Twelve times a year we need a housing for the belt drive that turns a wafer, in open air on top of a vacuum chamber's stage. Heights count from the stage and positions from the rotor's axis: two pillars with M6 threads end 50 mm up at (88, ±36); a rotor pulley 60.6 mm across runs through the housing; a 9 mm wide belt runs 67 to 76 mm up to a motor pulley 18 mm across at (75, 0); and the motor's plate lies 87 mm up on two M4 screws at (65, ±36) and slides 6 mm inward and 2 mm outward. An M8 × 1 sensor must look along y, 56 mm up, at a screw head that circles at 34.5 mm radius, the belt pulls with up to 54 N, and the housing stays on during bakes at 200 °C, though motor, belt and sensor come off upward or sideways.

The case holds the motor, guards the belt and carries the sensor. For 12 a year it is milled from a block of 6061 aluminium, without tooling; some softening in the bakes does no harm at 54 N.

It is 156 × 92 × 37 mm, which fills the height from the pillars to the motor's plate. The pocket is 76 mm wide round the rotor, clear of the circling screw head by about 3 mm. Toward the motor it narrows to 42 mm. That leaves solid corners for the two 6.6 mm pillar holes and the two M4 threads, 10 mm deep. The belt's pull therefore passes from the plate to the pillars over a short way.

A 6 mm roof stiffens the walls. Its opening, 68 mm round the rotor and up to 52 mm wide toward the motor, lets the motor's pulley and then the belt lift out while the case stays on. The screw head reaches 0.8 mm beyond the round part of this opening, so the case itself goes on or off with the head turned toward the motor.

The sensor's thread crosses an 8 mm side wall, so its gap can be set by turning it.

The part in build123d (millimetres):

```python
"""Belt case. It stays on in the bake; the motor's pulley and the belt lift out through its top.

The origin lies on the rotor's axis at the case's underside, 50 above the stage; INDEX_Z and BELT_CASE_Z are heights above the floor.
"""

from math import cos, radians, sin
from build123d import *

CASE_PILLARS = [(88, -36), (88, 36)]
INDEX_Z = 1941
SPIN_PLATE_SCREWS = [(-10, -36), (-10, 36)]
BELT_CASE_Z = 1935
BELT_CASE_H = 37
SPIN_MOTOR_X = 75
X = Vector(1, 0, 0)
Z = Vector(0, 0, 1)
CUT = Mode.SUBTRACT


def heading(azimuth, rise=0):
    """The unit vector at that angle from +x and above the horizontal."""
    return Vector(cos(radians(azimuth)) * cos(radians(rise)), sin(radians(azimuth)) * cos(radians(rise)), sin(radians(rise)))


def facing(origin, way):
    """A plane that looks that way, with its x level."""
    way = Vector(way).normalized()
    return Plane(origin, x_dir=X if abs(way.Z) > 0.9999 else Z.cross(way), z_dir=way)


def discs(d, z0, z1, at=((0, 0),), plane=Plane.XY, bore=0, mode=Mode.ADD):
    """Round bosses or tubes at those points of the plane, from z0 to z1 along its normal."""
    with BuildSketch(plane.offset(z0)) as sketch:
        with Locations(*at):
            Circle(d / 2)
            if bore:
                Circle(bore / 2, mode=CUT)
    extrude(sketch.sketch, z1 - z0, dir=plane.z_dir, mode=mode)


def holes(d, z0, z1, at=((0, 0),), plane=Plane.XY):
    discs(d, z0, z1, at, plane, mode=CUT)


def pads(w, h, z0, z1, r=0, at=((0, 0),), plane=Plane.XY, mode=Mode.ADD):
    """Rectangular pads or pockets with corners of radius r."""
    with BuildSketch(plane.offset(z0)) as sketch:
        with Locations(*at):
            RectangleRounded(w, h, r) if r else Rectangle(w, h)
    extrude(sketch.sketch, z1 - z0, dir=plane.z_dir, mode=mode)


def prism(outline, z0, z1, plane=Plane.XY, r=0, mode=Mode.ADD):
    with BuildSketch(plane.offset(z0)) as sketch:
        Polygon(*outline, align=None)
        if r:
            fillet(sketch.vertices(), r)
    extrude(sketch.sketch, z1 - z0, dir=plane.z_dir, mode=mode)


def radial(azimuth, r, z):
    return facing(heading(azimuth) * r + Z * z, heading(azimuth))


with BuildPart() as part:
    pads(156, 92, 0, BELT_CASE_H, 10, [(33, 0)])
    prism([(-38, -38), (20, -38), (98, -21), (98, 21), (20, 38), (-38, 38)], 0, BELT_CASE_H - 6, r=7, mode=CUT)
    holes(68, 0, BELT_CASE_H)
    prism([(0, -26), (70, -26), (97, -20), (97, 20), (70, 26), (0, 26)], 0, BELT_CASE_H, r=7, mode=CUT)
    holes(8, 0, 50, plane=radial(90, 0, INDEX_Z - BELT_CASE_Z))
    holes(4, BELT_CASE_H - 10, BELT_CASE_H, [(SPIN_MOTOR_X + x, y) for x, y in SPIN_PLATE_SCREWS])
    holes(6.6, 0, BELT_CASE_H, CASE_PILLARS)

result = part.part
```
